Each suction pad of a glass lifter hangs by a steel fork from a square arm. This part is the hinge between them.

- Arm: 47.6 mm wide, with 3 mm walls and a 12.1 mm cross hole.
- Fork: two ears, each 7.94 mm thick and 49.2 mm apart inside, with slots 12.6 mm wide.
- The fork slides 6 mm along its slots and rocks 6.3 degrees each way. It must never be clamped; about 1 mm of side play is right.
- Worst load: 3.3 kN across the axis.
- Pads are changed in the workshop with ordinary spanners, and the part must not work loose.
- 800 a year, in dry indoor air.

I make this a shouldered bolt, turned from 19 mm hexagon bar in C45 and zinc plated. The bar's own flats form the head, so no milling is needed.

The 11.95 mm shank fits the arm's hole and slides in the slots. Half the load, 1.65 kN, acts about 6.3 mm from each arm wall to its ear. That bends the shank with 10.4 N m, or 62 MPa.

The shank's length keeps the fork free. Over the ears it measures 65.1 mm; a 2.5 mm washer under the head and 1 mm of play make 68.6 mm. Beyond it, an M10 end 17 mm long takes a washer and lock nut. These tighten against the shank's shoulder, not the fork.

That shoulder is narrow: about 15 mm² bears on the washer. The nut is therefore limited to 10 N m, and its locking insert keeps it on.

The model, in OpenSCAD:

```openscad
// Pad pin.

$fn = 96;

FORK = 7.94;
FORK_GAP = 49.2;
PAD_PIN = 12;
PAD_PIN_HEX = 19.05;
PAD_PIN_HEAD = 7.5;
PAD_PIN_THREAD = 17;
PAD_PIN_SHANK = round((FORK_GAP + 2 * FORK + 3.5) * 10) / 10;  // over the fork, a washer and its play

// A rod along Z, its lower rim chamfered by c.
module rod(d, z0, z1, c) {
    rotate_extrude()
        polygon([
            [0, z0],
            [d / 2 - c, z0],
            [d / 2, z0 + c],
            [d / 2, z1],
            [0, z1]
        ]);
}

module hexagon(flats, z0, z1) {
    translate([0, 0, z0])
        cylinder(r = flats / 2 / cos(30), h = z1 - z0, $fn = 6);
}

union() {
    hexagon(PAD_PIN_HEX, 0, PAD_PIN_HEAD);
    // the shank runs up into the head, the thread up into the shank
    rod(PAD_PIN - 0.05, -PAD_PIN_SHANK, PAD_PIN_HEAD / 2, 0.3);
    rod(10, -PAD_PIN_SHANK - PAD_PIN_THREAD, -PAD_PIN_SHANK / 2, 1);
}
```
